A patient's arm trainer carries its grips on folding links. This is the body of the second link, which stands nearly upright between two pivots.

- Pivots: parallel, 650 mm apart. At each, a steel bearing boss, 50 mm outside and 46 mm long, is joined to this part for good and bored afterwards.
- A steel stud of 15.8 mm, parallel to the pivots, crosses the part 260 mm from the lower pivot. A stay pulls on it with up to 1.6 kN, square to the link at worst.
- An off-centre load on one grip adds up to 120 N m of sideways bending along the whole length.
- Neighbours turn close to both end faces of the bosses, so stay within their 46 mm.
- Hands move the link all day, so it should be light.
- Indoors, painted; 20 a year.

The link bends in two directions at once, which suits a square tube. The stay gives at most 1,600 × 0.26 × 0.39 / 0.65 = 250 N m in the plane of folding, and 120 N m comes sideways.

I use 40 × 40 × 2 mm tube in S355. The weakest section is at the stud, where a 16 mm hole pierces both side walls. There the two bendings give about 73 + 52 = 125 MPa, counting nothing for the welded stud. That leaves room for the welds, which tire before the plain tube does. At 40 mm wide, the tube stays 3 mm inside the bosses on each side.

The tube is sawn square, 17.5 mm from each pivot, and then coped to a 25 mm radius, so it seats on the round bosses and sets their distance in the welding jig. The stud's hole is 0.2 mm larger than the stud. A 5 mm hole crosses the tube 590 mm from the lower pivot.

The part in CadQuery (millimetres):

```python
"""Rise tube."""

import cadquery as cq

REACH_LINK = 650
LINK, LINK_WALL, LINK_R = 40, 2, 4
BOSS_D = 50
STAY_ARM = 260
STUD_D = 16


def box_tube(width, height, wall, radius, start, end):
    """Square or oblong tube along X."""
    plane = cq.Workplane("YZ", origin=(start, 0, 0))
    outer = plane.rect(width, height).extrude(end - start).edges("|X").fillet(radius)
    inner = (
        plane.rect(width - 2 * wall, height - 2 * wall)
        .extrude(end - start)
        .edges("|X")
        .fillet(radius - wall)
    )
    return outer.cut(inner)


COPE = 17.5  # the saw cuts this far from each pivot
RISE_TUBE_HOLES = [(STUD_D, STAY_ARM), (5, REACH_LINK - 60)]
length = REACH_LINK
bores = RISE_TUBE_HOLES

piece = box_tube(LINK, LINK, LINK_WALL, LINK_R, COPE, length - COPE)
piece = piece.cut(
    cq.Workplane("XY")
    .pushPoints([(0, 0), (length, 0)])
    .circle(BOSS_D / 2)
    .extrude(LINK, both=True)
)
for diameter, x in bores:
    piece = piece.cut(
        cq.Workplane("XY").center(x, 0).circle(diameter / 2).extrude(LINK, both=True)
    )

result = piece
```
